Each propeller hub on a toy quadcopter needs a bright cap that hides its screw. The hub is 12 mm across, with a recess in its top 2.4 mm deep and 9.9 mm wide; six ribs in the recess, each 1.2 mm wide, reach in to 9.59 mm. The screw's head is 2.7 mm across and ends 1.24 mm below the rim. Two notches in the rim, 2.6 mm wide and 0.7 mm deep, let a fingernail in. The cap must stay on at 6,050 rpm, yet come off by hand when the propeller is changed. A year takes 400,000 of them, and there is 18 mm of height above the rim.

The cap has to hold by friction and still come off, so only the hub's six ribs grip it. A spigot of 9.7 mm, plating included, meets ribs at 9.59 mm, which is 0.055 mm of squeeze a side; I estimate about 10 N to pull it off. A full ring with that squeeze would grip far harder and depend more on tolerances.

The spigot is 2 mm long with a bevelled end, and stops 0.4 mm above the recess's floor. The cap therefore seats on its shoulder, 10.6 mm across, which spans the rim's notches so that a nail can get under it.

Above that is a smooth nose 8.8 mm high. It is hollow, which keeps it light, clears the screw's head and avoids sink marks that would show in a bright surface. Being round, it adds no imbalance.

I mould it in ABS because that plastic takes chrome plating well. The plating adds about 0.03 mm a side, though, so I mould the spigot at 9.64 mm, and it measures 9.7 mm when plated. Moulded at 9.7 mm, it would become 9.76 mm, and the squeeze 0.085 mm a side, half as much again as intended. The mould parts at the shoulder, where the line hardly shows.

The model, in CadQuery:

```python
"""Spinner."""

import cadquery as cq

WALL = 1.0
SPINNER_D, SPINNER_H, SPIGOT_D, SPIGOT_H = 10.6, 8.8, 9.7, 2
PLATING = 0.03  # chrome on each side; the spigot is moulded so much smaller and measures SPIGOT_D when plated


def make_spinner():
    radius, spigot = SPINNER_D / 2, SPIGOT_D / 2 - PLATING
    bore = spigot - WALL
    return (
        cq.Workplane("XZ")
        .moveTo(radius, 0)
        .bezier([(radius - 0.15, 0.46 * SPINNER_H), (1.1, SPINNER_H), (0, SPINNER_H)], includeCurrent=True)
        .lineTo(0, SPINNER_H - 1.3)
        .bezier([(0.8, SPINNER_H - 1.3), (bore - 0.1, 0.44 * SPINNER_H), (bore - 0.05, 0)], includeCurrent=True)
        .lineTo(bore, -SPIGOT_H)
        .lineTo(spigot - 0.15, -SPIGOT_H)
        .lineTo(spigot, 0.4 - SPIGOT_H)
        .lineTo(spigot, 0)
        .close()
        .revolve(360, (0, 0), (0, 1))
    )


result = make_spinner()
```
